- Holds pack, power plug and receiver in a drone's round body, and keeps a locking pin from shaking out.
- Datum: body axis at the rear seam, z forward, y up.
- Body bore: radius 29.9 at z 25, widening to 31 at z 155. Two bosses at y ±28.5 end at z 25. Four ribs for the pins run along the bore at x ±4.4, top and bottom, from z 153 to z 25; they thicken rearward from 1.8 to 4 mm, reach in to y ±26.1 and leave 4.8 mm between them at z 25.
- Pack 38 × 40 × 78 mm, with a 1.5 mm strap lengthwise round its top, bottom and ends; rear face at z 64.5, centre at x +1. It rests on 6 mm foam squeezed to 4.5 and pushes back with 18 N.
- Panel plug: body 8.2 × 15.8 mm at x −24.1, mouth at z 155, ears with M2.5 threads 20.5 mm apart. Plugging in pushes back with 40 N.
- Receiver 4 × 11 × 18 mm; supply, receiver and camera leads pass the pack.
- Pin: 1.6 mm, along x at y 29.7, z 147; groove 0.35 deep at x −7.5. Pull-out about 8 N.
- Yearly need: 300.

Ducts on three sides, a panel and a sprung finger in one piece would need a costly mould, so at 300 a year it is printed in PA12 powder and glued into the bore.

Walls 1 mm thick enclose a bay of 39.5 × 44.5 mm, which leaves 0.75 mm a side round the strapped pack. The bay's corners are rounded 3.5 mm to keep wall where the round bore trims them. The shelf is 2.5 mm thick, and two legs carry on from it to the bosses.

The plug hangs under a 2 mm panel on two screws, each 3.75 mm from a cheek glued to the bore. Plugging in gives 20 × 3.75 / (7.7 × 2² / 6) = 15 MPa, well within the nylon's strength.

The finger is 2.6 × 3 mm and 14 mm long. Bent by 0.35 mm it presses with about 3.8 N, which its 45° flanks and friction turn into some 8 N of pull. At rest its nub lies in the groove unstrained, so it doesn't creep.

The part in CadQuery (millimetres):

```python
"""Battery cradle. Four walls and a shelf round the pack. Behind the walls run the ducts: supply at -X, receiver at +X, camera at -Y.
Two legs stand on the tail screws' bosses, between the pins' ribs."""

import math
import cadquery as cq

TUBE_R = 32.5
THIN_WALL = 1.2  # the body's wall at its mouth
DRAFT, RIB_T, LEAD_IN = 0.5, 1, 0.4  # the bore's draft in degrees; the cradle's walls; the flare of a clip's ends
TAPER = math.tan(math.radians(DRAFT))
COLLAR_R = 32.2
JOINT_Z = 155
WAIST_Z, MOUTH_R = 25, COLLAR_R - THIN_WALL  # the bore is narrowest at its waist
WAIST_R = MOUTH_R - (JOINT_Z - WAIST_Z) * TAPER
M25_CLEAR = 2.7
PIN_D = 1.6
PIN_Y = 29.7
PIN_Z = 147
TAB_END_Z = 144
DETENT_X, DETENT_DEPTH, DETENT_FLAT = -7.5, 0.35, 0.6
FINGER_W, FINGER_T, FINGER_L, FINGER_Y, FINGER_ROOT_L, NUB_L = 2.6, 3, 14, 28.2, 20, 1.6
CLIP_D, CLIP_BORE, CLIP_MOUTH = 5, 2, 1.2  # a clip guides the camera's lead toward the nose
BODY_CLIP = (9, -25, 135)
BODY_CLIP_L = 18
BATTERY_W, BATTERY_H, BATTERY_L, BATTERY_PLAY = 38, 40, 78, 0.75
BATTERY_X = 1
STRAP_T = 1.5
BATTERY_Z = TAB_END_Z - STRAP_T - BATTERY_L
BAY_W, BAY_H, BAY_END_Z = BATTERY_W + 2 * BATTERY_PLAY, BATTERY_H + 2 * (STRAP_T + BATTERY_PLAY), 140
BAY_CORNER_R = 3.5  # leaves a full wall where the bore trims the corners
GLUE_GAP, CRADLE_LEG_W, CRADLE_LEG_T = 0.15, 4.4, 5
FOAM_T = 6
FOAM_SQUEEZE = 1.5
SHELF_T, SHELF_WINDOW = 2.5, (18, 32)
SHELF_Z = BATTERY_Z - (FOAM_T - FOAM_SQUEEZE) - SHELF_T
XT60_W = 15.8
XT60_T = 8.2
XT60_L = 16
XT60_EARS = 20.5
XT60_EAR_D = 6.5
PANEL_T = 2
XT60_PLAY = 0.25
DUCT_X = BATTERY_X - BAY_W / 2 - RIB_T  # wall of the supply leads' duct
XT60_X = DUCT_X - XT60_PLAY - XT60_T / 2


def turned(*outline):
    """A round part from its half section, as (radius, height)."""
    return cq.Workplane("XZ").polyline(outline).close().revolve(360, (0, 0), (0, 1))


def lead_clip(length, slit):
    """A sleeve with flared ends and a slit toward the given angle: the camera's lead is pressed in, and slides in it."""
    r = CLIP_BORE / 2
    sleeve = turned((r + LEAD_IN, 0), (CLIP_D / 2, 0), (CLIP_D / 2, length), (r + LEAD_IN, length), (r, length - LEAD_IN), (r, LEAD_IN))
    mouth = cq.Workplane("XY").box(CLIP_D, CLIP_MOUTH, length, centered=(False, True, False))
    return sleeve.cut(mouth.rotate((0, 0, 0), (0, 0, 1), slit))


def detent_finger():
    """Its nub lies in the pin's groove without strain, so the nylon doesn't creep. Its root is glued to the bore."""
    root, tip = PIN_Z - FINGER_L, PIN_Y - PIN_D / 2 + DETENT_DEPTH
    half, flank = DETENT_FLAT / 2, (FINGER_W - DETENT_FLAT) / 2
    base = (
        cq.Workplane("XY", origin=(DETENT_X - 1.5 * FINGER_W, BAY_H / 2, root - FINGER_ROOT_L))
        .box(2 * FINGER_W, TUBE_R - BAY_H / 2, FINGER_ROOT_L, centered=False)
    )
    finger = (
        cq.Workplane("XY", origin=(DETENT_X, FINGER_Y - FINGER_T / 2, root))
        .box(FINGER_W, FINGER_T, FINGER_L + NUB_L / 2, centered=(True, True, False))
    )
    nub = (
        cq.Workplane("XY", origin=(DETENT_X, 0, PIN_Z))
        .polyline([(-half - flank, FINGER_Y), (half + flank, FINGER_Y), (half + flank, tip - flank), (half, tip), (-half, tip), (-half - flank, tip - flank)])
        .close()
        .extrude(NUB_L / 2, both=True)
    )
    return base.union(finger).union(nub)


walls = (
    cq.Workplane("XY", origin=(BATTERY_X, 0, SHELF_Z))
    .rect(BAY_W, BAY_H + 2 * RIB_T)
    .extrude(BAY_END_Z - SHELF_Z)
    .rarray(BAY_W + RIB_T, 1, 2, 1)
    .rect(RIB_T, 2 * TUBE_R)
    .extrude(BAY_END_Z - SHELF_Z)
)
window = (
    cq.Workplane("XY", origin=(BATTERY_X, 0, SHELF_Z))
    .rect(*SHELF_WINDOW)
    .extrude(BAY_END_Z - SHELF_Z)
    .edges("|Z")
    .fillet(4)
)
bay = (
    cq.Workplane("XY", origin=(BATTERY_X, 0, SHELF_Z + SHELF_T))
    .rect(BAY_W, BAY_H)
    .extrude(BAY_END_Z)
    .edges("|Z")
    .fillet(BAY_CORNER_R)
)
legs = (
    cq.Workplane("XY", origin=(0, 0, WAIST_Z))
    .rarray(1, BAY_H + CRADLE_LEG_T, 1, 2)
    .rect(CRADLE_LEG_W, CRADLE_LEG_T)
    .extrude(BATTERY_Z - WAIST_Z)
)

# the supply's duct runs on to the mouth
duct = (
    cq.Workplane("XY", origin=(DUCT_X, 0, BAY_END_Z))
    .box(RIB_T, 2 * TUBE_R, JOINT_Z - BAY_END_Z, centered=(False, True, False))
)

# panel for the power plug
plug = (
    cq.Workplane("XY", origin=(XT60_X, 0, JOINT_Z))
    .rect(XT60_T + 2 * XT60_PLAY, XT60_W + 2 * XT60_PLAY)
    .extrude(-PANEL_T)
)
ears = (
    cq.Workplane("XY", origin=(XT60_X, 0, JOINT_Z))
    .slot2D(XT60_EARS + M25_CLEAR, M25_CLEAR, 90)
    .extrude(-PANEL_T)
)
panel = (
    cq.Workplane("XY", origin=(DUCT_X - TUBE_R / 2, 0, JOINT_Z))
    .rect(TUBE_R, 2 * TUBE_R)
    .extrude(-PANEL_T)
    .cut(plug)
    .cut(ears)
)

# cheeks under the panel, which are glued to the bore
cheek_plane = cq.Workplane("XY", origin=(DUCT_X - TUBE_R / 2, 0, JOINT_Z))
cheeks = (
    cheek_plane.rect(TUBE_R, 2 * TUBE_R)
    .extrude(-XT60_L)
    .cut(cheek_plane.rect(TUBE_R, XT60_EARS + XT60_EAR_D + 4 * XT60_PLAY).extrude(-XT60_L))
)

bore = cq.Workplane(
    obj=cq.Solid.makeCone(WAIST_R - GLUE_GAP, MOUTH_R - GLUE_GAP, JOINT_Z - WAIST_Z, pnt=cq.Vector(0, 0, WAIST_Z))
)

result = (
    walls.cut(window)
    .cut(bay)
    .union(legs)
    .union(duct)
    .union(panel)
    .union(cheeks)
    .union(detent_finger())
    .union(lead_clip(BODY_CLIP_L, 180).translate(BODY_CLIP))
    .intersect(bore)
    .clean()
)
```
